A packing robot hangs from its machine by a bracket, and this is the bracket's upright plate. Heights count from the shoulder axes, x from the middle. The robot's front plate bears on its front with four M8 screws at x = ±85, heights 122 and 172, which reach 13.5 mm past the joint, and with two 6 mm dowels at (±60, 135) that stand out 8 mm. Behind it a horizontal plate 205 wide, between heights 259 and 270, and two 12 mm ribs at x = ±50, down to 199, are joined to it for good. The horizontal plate alone may touch the machine's frame, and the front must be square to it within 0.05 in 150. Emergency stops bring up to 700 Nm in the plate's plane, besides 45 kg of weight. One per robot, 300 a year.

Joined for good to three other plates, at 300 a year: that is a laser-cut and welded job, so I use S235 and 12 mm sheet. Welding pulls it out of true. The front is therefore milled afterwards, clamped from the finished top plate, and 11 mm remain.

Those 11 mm are also the thread: the M8 holes are tapped right through, 1.4 diameters deep, and the screws may stand out behind. At 12.5 kN each they hold 4 × 12.5 kN × 0.12 × 0.089 m = 530 Nm by friction, and the dowels take the other 170. The dowel holes are reamed 0.03 over size in the same set-up as the threads.

The plate is 205 wide, like its neighbour, and runs from height 100 to 268. The upper edge stops 2 mm under the mounting plane, so it can't touch the frame, and the step takes the outer weld. Below, 22 mm remain from the lower screws to the edge.

The part in CadQuery (millimetres):

```python
"""Bracket face. After welding its front is milled square to the top."""

import cadquery as cq

DOWEL_D = 6
DOWEL_SLIP = 0.03
PLATE_H = 305
PLATE_TOP = 190
PLATE_MID = PLATE_TOP - PLATE_H / 2
CORNER_Z = PLATE_H / 2 - 18
BRACKET_SCREWS = [(i * 85, z) for z in (PLATE_MID + CORNER_Z, PLATE_MID + CORNER_Z - 50) for i in (-1, 1)]
BRACKET_DOWELS = [(-60, 135), (60, 135)]
BRACKET_W, BRACKET_TOP = 205, 270
BRACKET_PLATE = 12
BRACKET_SKIM = 1
BRACKET_BOTTOM = 100
BRACKET_T = BRACKET_PLATE - BRACKET_SKIM  # face and top are milled after welding
BRACKET_EDGE = BRACKET_TOP - 2  # the face ends under the mounting plane, so that this lies on the top alone; the step takes the outer weld

result = (
    cq.Workplane("XY")
    .center(0, (BRACKET_EDGE + BRACKET_BOTTOM) / 2)
    .rect(BRACKET_W, BRACKET_EDGE - BRACKET_BOTTOM)
    .extrude(BRACKET_T)
    .faces(">Z")
    .workplane(origin=(0, 0, 0))
    .pushPoints(BRACKET_SCREWS)
    .hole(8)
    .pushPoints(BRACKET_DOWELS)
    .hole(DOWEL_D + DOWEL_SLIP)
)
```
